- Steers the front right track of a toy crawler, carries its turning hub, and takes the pull of the steering.
- Datum: where the vertical kingpin axis crosses the wheel axis; mm outboard, forward and up.
- Yoke: inner faces 13.4 above and below. Two shoulder screws (shoulder 4 × 2.4, thread 2.6 × 5.5) seat at ±15.45.
- Hub: journal 12 across to 7.8 outboard, then about 9 across.
- Track frame: a collar of 22.9 bore rocks on the knuckle from 17.5 to 21 outboard. A gap at its bottom lets a 4 wide stop swing 20° each way.
- Tie bar eye: 5.4 bore, 3.7 thick, centred 23 forward, 3.8 down.
- Drag link eye: 5.4 bore at its waist, wider at both ends, centred 23 forward, 11 up; it tilts and pulls with up to 40 N.
- A washer-head tapping screw, 2.6 × 6 with an 8 head, holds each eye on its post.
- At 25° of lock an axle lug, 9.5 to 13.5 forward at axis level, stops it.
- 60,000 a year, in grit and wet.

Hub, track collar and kingpins all meet here, so I make one nylon moulding that serves as bearing and lever. PA6 is tough in knocks.

A barrel 22.6 mm across carries the collar, with a 4 mm rib under it as the rocking stop. Inside, two bores take the hub with about 0.1 mm of radial play. An annular groove from the outboard end leaves the outer ring 1.6 mm thick, so that it cools fast. Inboard of the groove the barrel stays about 5 mm thick, round the kingpins' threads. That part cools last and may sink or pull the hub's larger bore out of round, so this bore must be measured on the first mouldings. Kingpin bosses end at ±13.2 mm, 0.2 mm inside the yoke.

The arm is 3.6 mm thick and carries its posts 23 mm forward. Its inboard edge is straight, to land flat on the lug at 25°. The tie bar hangs on a post below.

The drag link pulls 9.2 mm above the arm, so its post is 6.8 mm thick at the root: 40 × 9.2 = 368 N mm on 31 mm³ is 12 MPa. Above the seat it is 5.2 mm, and the eye's waisted bore lets it tilt there by the 10° that the link needs.

The model, in FreeCAD:

```python
"""Right knuckle."""

from math import radians, sin, tan
import FreeCAD as App
import Part
from FreeCAD import Vector

DRAFT = 0.6
PILOT = 2.0
KINGPIN_X = 59
BARREL_R, BARREL_END, STOP_RIB_W, STOP_RIB_R = 11.3, 79.7, 4, 14.2
KNUCKLE_HALF = 13.2
KINGPIN_THREAD = 5.5
KNUCKLE_ARM = 23
ARM_HALF = 1.8
TIE_POST_D = 5.2
TIE_POST_Z = -5.8
ARM_EDGE = [(-3.5, -6), (-4.5, -27.5)]  # the inboard edge of a knuckle's arm, which meets a lug at full lock
DRAG_EYE_Z = 11
DRAG_POST_L = 4.8
DRAG_SEAT_D = 6.8


def slope(length, angle=DRAFT):
    return abs(length) * tan(radians(angle))


def outline(points, z=0):
    """A polygon; a third number on a point is that corner's radius."""
    corners = [Vector(p[0], p[1], z) for p in points]
    arcs, ends = [], []
    for i, p in enumerate(points):
        corner = corners[i]
        if len(p) < 3:
            arcs.append(None)
            ends.append((corner, corner))
            continue
        before = (corners[i - 1] - corner).normalize()
        after = (corners[(i + 1) % len(corners)] - corner).normalize()
        half, r = before.getAngle(after) / 2, p[2]
        first = corner + before * (r / tan(half))
        last = corner + after * (r / tan(half))
        middle = corner + (before + after).normalize() * (r / sin(half) - r)
        arcs.append(Part.Arc(first, middle, last).toShape())
        ends.append((first, last))
    edges = []
    for i, arc in enumerate(arcs):
        edges.append(Part.LineSegment(ends[i - 1][1], ends[i][0]).toShape())
        if arc:
            edges.append(arc)
    return Part.Face(Part.Wire(edges))


def post(d, start, end, centre=(0, 0)):
    """A round post along Z; it narrows toward the end."""
    length = abs(end - start)
    way = Vector(0, 0, 1 if end > start else -1)
    return Part.makeCone(d / 2, d / 2 - slope(length), length, Vector(*centre, start), way)


def turned(profile, axis="Z", centre=(0, 0)):
    """Revolves points (radius, place along the axis) about the centre."""
    if axis == "X":
        points, direction = [Vector(p[1], p[0], 0) for p in profile], Vector(1, 0, 0)
    else:
        points, direction = [Vector(p[0], 0, p[1]) for p in profile], Vector(0, 0, 1)
    face = Part.Face(Part.makePolygon(points + points[:1]))
    solid = face.revolve(Vector(0, 0, 0), direction, 360)
    return solid.translated(Vector(0, *centre) if axis == "X" else Vector(*centre, 0))


def hole(d, mouth, end, centre=(0, 0), lead=0.3):
    """A cored hole with a lead-in; a deep one has draft."""
    way, r = (1 if end > mouth else -1), d / 2
    taper = slope(end - mouth) / 2 if abs(end - mouth) > 3 else 0
    return turned([(0, mouth), (r + taper + lead, mouth), (r + taper, mouth + way * lead), (r - taper, end), (0, end)], "Z", centre)


end, tip = BARREL_END - KINGPIN_X, (0, -KNUCKLE_ARM)
top = DRAG_EYE_Z + DRAG_POST_L / 2

part = turned([(0, -4), (7.8, -4), (BARREL_R, 2.5), (BARREL_R, end - 0.4), (BARREL_R - 0.4, end), (0, end)], "X")
pads = [post(7.4, 0, up * KNUCKLE_HALF) for up in (1, -1)]
arm = outline([ARM_EDGE[0], (*ARM_EDGE[1], 4), (3.2, ARM_EDGE[1][1], 3), (6, -17, 6), (16, -12.5, 1), (16, -6)], -ARM_HALF)
pads.append(arm.extrude(Vector(0, 0, 2 * ARM_HALF)))
pads.append(post(TIE_POST_D, -ARM_HALF, TIE_POST_Z, tip))
pads.append(Part.makeBox(end - 8.5, STOP_RIB_W, STOP_RIB_R - BARREL_R + 0.5, Vector(8.5, -STOP_RIB_W / 2, -STOP_RIB_R)))  # the track's rocking stop
# the drag link's post
pads.append(post(DRAG_SEAT_D, ARM_HALF, top - DRAG_POST_L, tip))
pads.append(post(TIE_POST_D + 0.04, top - DRAG_POST_L, top, tip))
for pad in pads:
    part = part.fuse(pad).removeSplitter()

cuts = [
    turned([(0, -4), (6.5, -4), (6.1, -3.4), (5.98, 8), (4.7, 8), (4.55, end), (0, end)], "X"),
    turned([(7, end), (9.7, end), (9.55, 9.6), (9.5, 5), (7.7, 5), (7.6, 9.6), (7.15, 10.4)], "X"),
]
for up in (1, -1):
    cuts.append(hole(PILOT, up * KNUCKLE_HALF, up * (KNUCKLE_HALF - KINGPIN_THREAD - 0.6)))
cuts.append(hole(PILOT, TIE_POST_Z, 0, tip, 0.2))
cuts.append(hole(PILOT, top, 0, tip, 0.2))
for tool in cuts:
    part = part.cut(tool)

result = part.removeSplitter().mirror(Vector(0, 0, 0), Vector(1, 0, 0))
Part.show(result)
```
